In a servo motor the front bearing's aluminium hub reaches into the ring of winding heads. The hub is earthed and the winding runs from a 600 V link, so we want an insulating layer between them.

Count from the flange face rearward. The heads lie from 21 to 33 mm, and their inner face is pressed to a diameter of 56.4. The hub ends at 29.5 and is about 54.1 mm across where it enters the heads. It slides in at final assembly and must not scrape the layer.

The piece goes in from the front before the winding is soaked in resin, and then stays for life at up to 150 °C. It carries no load. 20,000 a year.

Only 1.1 mm separates heads and hub on each side, so the layer must be thin and lie against the heads. A strip of class F aramid sheet, 0.2 mm thick, does this. It is cut on a steel-rule die and rolled warm into a ring.

The outside is 56.4, to match the heads. The inside is then 56.0, which leaves about 0.9 mm to the hub as it slides in. The ring is 14 mm long and stands 1 mm past the heads at each end, so bare edges of the winding do not face the hub directly.

Its ends lap, so the ring can close a little on the way in and spring out against the heads. A 359° arc would be a strip only 176 mm long, and would leave a 0.5 mm slit through which the winding faces the hub. The strip is therefore 182 mm long, for a lap of about 5 mm. Over its second half turn it runs inward by just over its own thickness, to pass under its beginning. The lap is 0.4 mm thick, and still leaves about 0.7 mm to the hub. The resin then holds it, so it has no tabs or holes.

The part in build123d (millimetres):

```python
"""Hub sleeve. z runs rearward from its front end, which lies 20 mm behind the flange face."""

from build123d import *

FILM_T = 0.2
SLEEVE_D = 56.4
LAP_ARC = 11  # about 5 mm
LAP_STEP = 0.22  # the strip's thickness and a little air, by which its end runs inward
SLEEVE_H = 14


def turned(*profile, arc=360):
    """A solid of revolution about z, from corners given as (diameter, z)."""
    with BuildPart() as solid:
        with BuildSketch(Plane.XZ):
            Polygon(*[(d / 2, z) for d, z in profile], align=None)
        revolve(axis=Axis.Z, revolution_arc=arc)
    return solid.part


def ring(inner, outer, z0, z1, arc=360):
    return turned((inner, z0), (outer, z0), (outer, z1), (inner, z1), arc=arc)


with BuildPart() as sleeve:
    add(ring(SLEEVE_D - 2 * FILM_T, SLEEVE_D, 0, SLEEVE_H, 180))
    # the second half turn is a little smaller, and runs on under the start of the first
    with Locations((-LAP_STEP / 2, 0)):
        add(ring(SLEEVE_D - LAP_STEP - 2 * FILM_T, SLEEVE_D - LAP_STEP, 0, SLEEVE_H, 180 + LAP_ARC), rotation=(0, 0, 180))

result = sleeve.part
```
